Design the core of a glass lifter's wrist, which tilts the head about a level pin. From that pin, forward and up: a 38 mm sleeve for the pin sits at the origin; the drive link's 20 mm pin is at 50 and 30 mm, in two bushes of 23 mm outside diameter; an upright 50 mm barrel, 68 mm high, stands with its axis 115 mm ahead. The head swivels on the barrel, and the lower plate of its yoke, 36 to 48 mm below the origin, must find a stop at each end of its swing. At the drive's full force the link carries up to 53 kN, and a swivelled pane bends the wrist sideways with 1,010 N·m. Yearly number: 150.

One thick plate in the middle can join all three axes, so the wrist needs no box of thin ones.

Sideways bending sets the thickness. The plate meets the barrel over 68 mm of height; 25 mm thick, it sees 143 MPa there from 1,010 N·m. At 15 mm it would be 396, above the yield of S355.

The front edge lies 90 mm from the tilt pin, where it meets the barrel. It runs from 34 mm above to 48 mm below, so its lower end forms a tooth beside the yoke's plate; the yoke stops on the tooth's flat sides.

Round the link's pin is a 25 mm radius, which leaves 13.5 mm of metal outside the bush: 53 kN gives 79 MPa. The sleeve's hole is 38.4 mm, with play for welding.

It is laser-cut; the bush seat is reamed after welding, and the wrist is zinc-plated.

The part in build123d (millimetres):

```python
"""Crank plate."""

from math import acos, atan2, cos, dist, pi, sin
from build123d import *

WELD_PLAY = 0.4  # round a sleeve that is welded into a hole
CRANK_PIN = (50, 30)
SMALL_PIN = 20
BUSH_WALL = 1.5
CRANK_T = 25
TILT_SLEEVE_D = 38
SWIVEL_Y, BARREL_D, YOKE_IN, YOKE_T = 115, 50, 36, 12


def chained(ends):
    edges = []
    for (start, middle, end), following in zip(ends, ends[1:] + ends[:1]):
        if middle is not None:
            edges.append(Edge.make_three_point_arc(start, middle, end))
        if (following[0] - end).length > 1e-6:
            edges.append(Edge.make_line(end, following[0]))
    face = Face(Wire(edges))
    return face if face.normal_at().Z > 0 else -face


class Wrap(BaseSketchObject):
    """Tangents drawn anticlockwise round points (x, y) and circles (x, y, radius); a negative radius is a hollow."""

    def __init__(self, *circles, mode=Mode.ADD):
        circles = [(*c, 0)[:3] for c in circles]
        normals = [atan2(b[1] - a[1], b[0] - a[0]) - acos((a[2] - b[2]) / dist(a[:2], b[:2])) for a, b in zip(circles, circles[1:] + circles[:1])]
        ends = []
        for (x, y, r), come, go in zip(circles, normals[-1:] + normals, normals):
            sweep = (go - come) % (2 * pi) - (2 * pi if r < 0 else 0)
            start, middle, end = (Vector(x + r * cos(a), y + r * sin(a)) for a in (come, come + sweep / 2, go))
            ends.append((start, middle if r else None, end))
        super().__init__(chained(ends), mode=mode)


def holes(d, *points):
    with Locations(*points):
        Circle(d / 2, mode=Mode.SUBTRACT)


front, tooth = SWIVEL_Y - BARREL_D / 2, -YOKE_IN - YOKE_T
with BuildPart() as part:
    with BuildSketch(Plane.YZ):
        Wrap((0, 0, 34), (front - 24, tooth + 4, 4), (front, tooth), (front, YOKE_IN - 2), (*CRANK_PIN, 25))
        holes(TILT_SLEEVE_D + WELD_PLAY, (0, 0))
        holes(SMALL_PIN + 2 * BUSH_WALL, CRANK_PIN)
    extrude(amount=CRANK_T / 2, both=True)

result = part.part
```
